Your part holds a stereo camera in a robotic mower's nose, behind a clear window that is bonded into its front.

Datum: the camera's mounting face, midway between its lenses; forward and up are positive. The lenses are 80 mm apart. Round each, a block of 30 × 26 mm ends 9 mm forward; the lens tips reach 13.5 mm. Two 2.9 mm screws hold the camera from behind, at ±16 mm. A foam ring, 24 × 20 mm inside and 4.8 mm thick when free, sits before each block. It should be squeezed by about a third, so that stray light and dust stay out.

The top shell has two bosses for 2.9 mm screws from below, at ±77 mm, 25 mm back; they end 3 mm up. The opening in the nose is 140 mm wide at its widest, 2 mm above the lenses, and ends 20.8 mm below them.

The camera gives off 2 W. Rain, sun, light knocks. 60,000 a year.

The housing has to hold lenses, rings and window in register, so it is one moulding, in PC-ABS for toughness and true shape. Plain PC-ABS turns brittle in the sun, so the grade is UV-stabilised and coloured with carbon black, which stops the light in its skin. The dark colour takes in more of the sun's heat, which is reckoned below.

It is a box open at the back, 49 mm deep with walls of about 2.5 mm. Its six-sided front is 138 × 39 mm over sharp corners, and 135 mm wide as rounded, to suit the nose. A recess 1.5 mm deep takes the window flush, 3 mm inside the edge. The wall behind it is 2.2 mm thick, with an opening of 24 × 20 mm before each lens.

That wall's inner face lies 12.3 mm forward, 3.3 mm from the camera's blocks, so the 4.8 mm rings are squeezed by 31%. Two posts at ±16 mm carry the camera and take its screws from behind.

Ears at the sides, 3 mm thick, go under the shell's bosses. Their screw slots are open at the back, so the mould's core forms them without slides, and the housing can shift a little to fit the nose. The top has no cooling ribs: low ones, 0.5 mm proud, would add only about 1% to the outer surface and do next to nothing for the heat. The walls shed it without them: 2 W over 0.015 m², at 10 W/m²K, makes them about 13 K warmer than the air round them. High sun adds twice as much: at 900 W/m² the dark top, 0.005 m², takes in about 4 W. Together that makes 40 K, or 75 °C on a day of 35 °C, and the camera must be rated for it.

The part in build123d (millimetres):

```python
"""Camera housing, in UV-stabilised PC-ABS. x runs backward and z up; the camera's mounting face, midway between its lenses, lies at (-353, 0, 207)."""

import math
from build123d import *

DRAFT = 1
SIDES = (-1, 1)  # left, right
SMALL_PILOT = 2.3
SMALL_BOSS = 6.5
CAMERA_X, CAMERA_L, CAMERA_Z, EYE_Y = -369, 49, 207, 40
CAMERA = [(54, 19), (69, 2), (54, -20)]  # half its face: y, and z from the lenses
CAMERA_EAR, CAMERA_POST, CAMERA_SEAT = (-328, 77, 210), 16, -353
WINDOW_T, WINDOW_IN, CAMERA_FRONT = 1.5, 3, 2.2
EYE_W = 24
EYE_H = 20


def lean(height, angle=DRAFT):
    return abs(height) * math.tan(math.radians(angle))


def grown(points, reach):
    """An anticlockwise polygon, moved outward."""
    out = []
    for a, p, b in zip([points[-1], *points], points, [*points[1:], points[0]]):
        n, m = ((Vector(v) - Vector(u)).normalized().cross(Vector(0, 0, 1)) for u, v in ((a, p), (p, b)))
        q = Vector(p) + (n + m) * (reach / (1 + n.dot(m)))
        out.append((q.X, q.Y))
    return out


def frame(points, z, radius=0, reach=0):
    """A polygon at the level z with rounded corners, grown by reach."""
    if sum(a[0] * b[1] - a[1] * b[0] for a, b in zip(points, [*points[1:], points[0]])) < 0:
        points = points[::-1]
    corners = [Vector(*p, z) for p in grown(points, reach)]
    if not radius:
        return Wire.make_polygon(corners)
    arcs = []
    for a, p, b in zip([corners[-1], *corners], corners, [*corners[1:], corners[0]]):
        u, v = (a - p).normalized(), (b - p).normalized()
        r, half = max(radius + (reach if u.cross(v).Z < 0 else -reach), 0.3), math.radians(u.get_angle(v)) / 2
        arcs.append((p + u * (r / math.tan(half)), p + (u + v).normalized() * (r / math.sin(half) - r), p + v * (r / math.tan(half))))
    return Wire([e for arc, after in zip(arcs, [*arcs[1:], arcs[0]]) for e in (Edge.make_three_point_arc(*arc), Edge.make_line(arc[2], after[0]))])


def stack(points, levels, radius=0, at=Plane.XY):
    """A solid through one outline at several (level, growth)."""
    return Solid.make_loft([at * frame(points, z, radius, reach) for z, reach in levels], ruled=True)


def block(points, root, tip, radius=0, draft=DRAFT, reach=0, at=Plane.XY):
    """An outline at the level root that narrows with its draft toward the level tip."""
    if not draft:
        return Solid.extrude(at * Face(frame(points, root, radius, reach)), at.z_dir * (tip - root))
    return stack(points, [(root, reach), (tip, reach - lean(tip - root, draft))], radius, at)


def oblong(x0, x1, y0, y1):
    return [(x0, y0), (x1, y0), (x1, y1), (x0, y1)]


def peg(x, y, root, tip, d, draft=DRAFT, at=Plane.XY):
    """A round boss or core pin, d across at its tip."""
    base = at * Plane((x, y, root), x_dir=(1, 0, 0), z_dir=(0, 0, tip - root)).location
    r, h = d / 2, abs(tip - root)
    return Solid.make_cone(r + lean(h, draft), r, h, Plane(base)) if draft else Solid.make_cylinder(r, h, Plane(base))


FRONT_VIEW = Plane.YZ  # y, z; extrudes toward +x


def cut(*shapes):
    add(list(shapes), mode=Mode.SUBTRACT)


CAMERA_FACE = [*((y, CAMERA_Z + z) for y, z in CAMERA), *((-y, CAMERA_Z + z) for y, z in CAMERA[::-1])]


def eye(y):
    """The opening before a lens, seen from the front."""
    return oblong(y - EYE_W / 2, y + EYE_W / 2, CAMERA_Z - EYE_H / 2, CAMERA_Z + EYE_H / 2)


back, (ex, ey, ez) = CAMERA_X + CAMERA_L, CAMERA_EAR
with BuildPart() as housing:
    add(stack(CAMERA_FACE, [(CAMERA_X, -1.2), (CAMERA_X + 1.2, 0), (back, 0.6)], 5, FRONT_VIEW))
    add([block(oblong(side * 64, side * (ey + 6), ez - 3, ez), back, back - 19, 0, 0.5, at=FRONT_VIEW) for side in SIDES])  # ears
    cut(block(CAMERA_FACE, back + 1, CAMERA_X + WINDOW_T + CAMERA_FRONT, 5, 0.7, -1.9, FRONT_VIEW), block(CAMERA_FACE, CAMERA_X - 1, CAMERA_X + WINDOW_T, 5, reach=-WINDOW_IN, at=FRONT_VIEW))
    add([peg(y, CAMERA_Z, CAMERA_X + WINDOW_T + 1, CAMERA_SEAT, SMALL_BOSS, at=FRONT_VIEW) for y in (-CAMERA_POST, CAMERA_POST)])
    cut(*(peg(y, CAMERA_Z, CAMERA_SEAT + 1, CAMERA_SEAT - 11, SMALL_PILOT - 0.2, 0.5, FRONT_VIEW) for y in (-CAMERA_POST, CAMERA_POST)),
        *(block(eye(y), CAMERA_X, CAMERA_X + 6, 4, 0, at=FRONT_VIEW) for y in (-EYE_Y, EYE_Y)),
        *(block([(ex - 1.7, y - 1.65), (back + 1, y - 1.85), (back + 1, y + 1.85), (ex - 1.7, y + 1.65)], ez - 4, ez + 1, draft=0) for y in (-ey, ey)))

result = housing.part
```
